Under the deck of a tracked pump robot, a cradle with two water pumps swings on two hinge pins. Each pin is carried by a pair of lugs, one on either side of a chassis rail. Design the lug.

All heights are from the pin's axis:
- The rail is 40 mm wide. Its underside is 28 mm above the axis and its top, where the deck begins, 108 mm above. The lug lies flat on the rail's side.
- The pin is 20 mm in diameter. The cradle's ear and bushes turn between the lugs and need the full 40 mm.
- The cradle swings through 5.5°.
- Each lug carries 3 kN, mainly along the rail.
- Both holes of a pair must line up once the chassis is finished.
- It stands in muddy water.
- 200 are needed a year.

The load is small, so alignment and a sound joint to the rail decide the shape. I cut the lug from 8 mm S355 plate by laser and weld it to the rail's side. It runs up the rail's full 80 mm, which gives long welds, and widens from the pin to 100 mm at the top.

The highest bending is at the rail's lower edge, 28 mm above the pin. There the lug is 71 mm wide: 3,000 × 28 / (8 × 71² / 6) = 12 MPa. Pressure under the pin is 3,000 / (20 × 8) = 19 MPa. Both are far below yield, so the thickness is there for stiffness and wear.

Welding pulls the lugs slightly, so the laser cuts the hole at 19 mm, and it is reamed to 20.2 mm afterwards, through both lugs of the pair. The program shows the finished hole. The lower corners are rounded at 22 mm. Paint with the chassis protects the lug from the water.

The part in build123d (millimetres):

```python
"""Pivot lug. Drawn about the pin's axis: x runs along the rail and y up."""

from build123d import *

DECK_Z = 605
DECK_T = 5
UNDER_Z = DECK_Z - DECK_T
PIVOT_Z = 492
PIN_D = 20
LUG_T = 8
LUG_R = 26


def outline(points, plane=Plane.XY):
    """A face through the points (x, y) or (x, y, corner radius)."""
    face = Face(Wire.make_polygon([p[:2] for p in points]))
    for x, y, r in (p for p in points if len(p) > 2):
        face = face.fillet_2d(r, [face.vertices().sort_by_distance((x, y, 0))[0]])
    return plane * (face if face.normal_at().Z > 0 else -face)


def blank(face, t, holes=()):
    """A flat piece of plate with round holes (x, y, d)."""
    with BuildPart() as plate:
        with BuildSketch():
            add(face)
            for x, y, d in holes:
                with Locations((x, y)):
                    Circle(d / 2, mode=Mode.SUBTRACT)
        extrude(amount=t)
    return plate.part


top = UNDER_Z - PIVOT_Z

result = blank(outline([(-50, top), (-LUG_R, -LUG_R, 22), (LUG_R, -LUG_R, 22), (50, top)]), LUG_T, [(0, 0, PIN_D + 0.2)])
```
